Steel M12 rods draw two clamps together across a transformer's laminated core, just outside its ends. We need something on each rod that keeps it electrically apart from the core and also stops the core's outer limb from moving outward, which would open its mitred joints.

The rod's axis is the datum. The limb's flat edge lies 13 mm from it and runs parallel to it. The insulating pads on the two clamps face each other 206 mm apart, and the rod passes them through 13.5 mm holes. The clamps must go on squeezing the core, not this part. It will be dried hot with the core and then stand in mineral oil at up to 90 °C. The core is earthed at one point only, and only a few volts arise here. We build 300 transformers a year with four of these in each.

A tube does both jobs: its wall insulates the rod and its outside props the limb. Resin-dotted paper, wound on a mandrel and cured, is hard enough to bear on and stands drying and oil.

The outside is 26 mm, so its 13 mm radius just reaches the limb's edge. The bore is 12.5 mm, which slides over an M12 rod with little play, since any slack there would let the limb move. That leaves a wall of 6.75 mm.

The length is 200 mm in a space of 206. The 6 mm of end play lets the clamps land on the core and never on the tube. The clamps bear on the core's outermost packet, which ends 63 mm short of the rod, so 10 kN in each rod bends their ends together by about 0.5 mm, and a stack of sheets can come out 1 mm thin. Together these take up 1.5 mm, so with only 0.6 mm of play the clamps would squeeze the tube. At 200 mm it still covers the limb's edge, which is 100 mm wide, and where the rod is bare the core stands over 25 mm away. The ends are square and bigger than the pads' holes, so the tube can't slip into them.

CAD program (build123d, mm):

```python
"""Rod sleeve. Insulates a cross rod, and bears on the outer limb to keep the mitres shut."""

from build123d import *

LIMB_PITCH = 300
PACKETS = [(140, 100), (130, 128), (115, 154), (95, 176), (70, 192), (40, 206)]  # sheet width, stack over both packets
CORE_W = PACKETS[0][0]
CORE_STACK = PACKETS[-1][1]
CROSS_X = 383
SLEEVE_D = 2 * (CROSS_X - LIMB_PITCH) - CORE_W
SLEEVE_BORE = 12.5
SLEEVE_PLAY = 6  # the clamps' ends bend together, and a stack can come out thin; neither may bring them onto the sleeve


def turned(outside, inside=(), edge=0, chamfers=()):
    """A round piece from steps (diameter, from, to); edge chamfers the outer rim at both ends, and chamfers (diameter, height, size) other rims."""
    with BuildPart() as piece:
        for steps, mode in ((outside, Mode.ADD), (inside, Mode.SUBTRACT)):
            for d, start, end in steps:
                with BuildSketch(Plane.XY.offset(start)):
                    Circle(d / 2)
                extrude(amount=end - start, mode=mode)
            if edge and mode == Mode.ADD:
                rims = piece.edges().filter_by(GeomType.CIRCLE).sort_by(Axis.Z)
                chamfer([rims[0], rims[-1]], edge)
        for d, height, size in chamfers:
            chamfer(piece.edges().filter_by(GeomType.CIRCLE).sort_by_distance((d / 2, 0, height))[0], size)
    return piece.part


outside = SLEEVE_D
bore = SLEEVE_BORE
thickness = CORE_STACK - SLEEVE_PLAY

result = turned([(outside, -thickness / 2, thickness / 2)], [(bore, -thickness / 2, thickness / 2)])
```
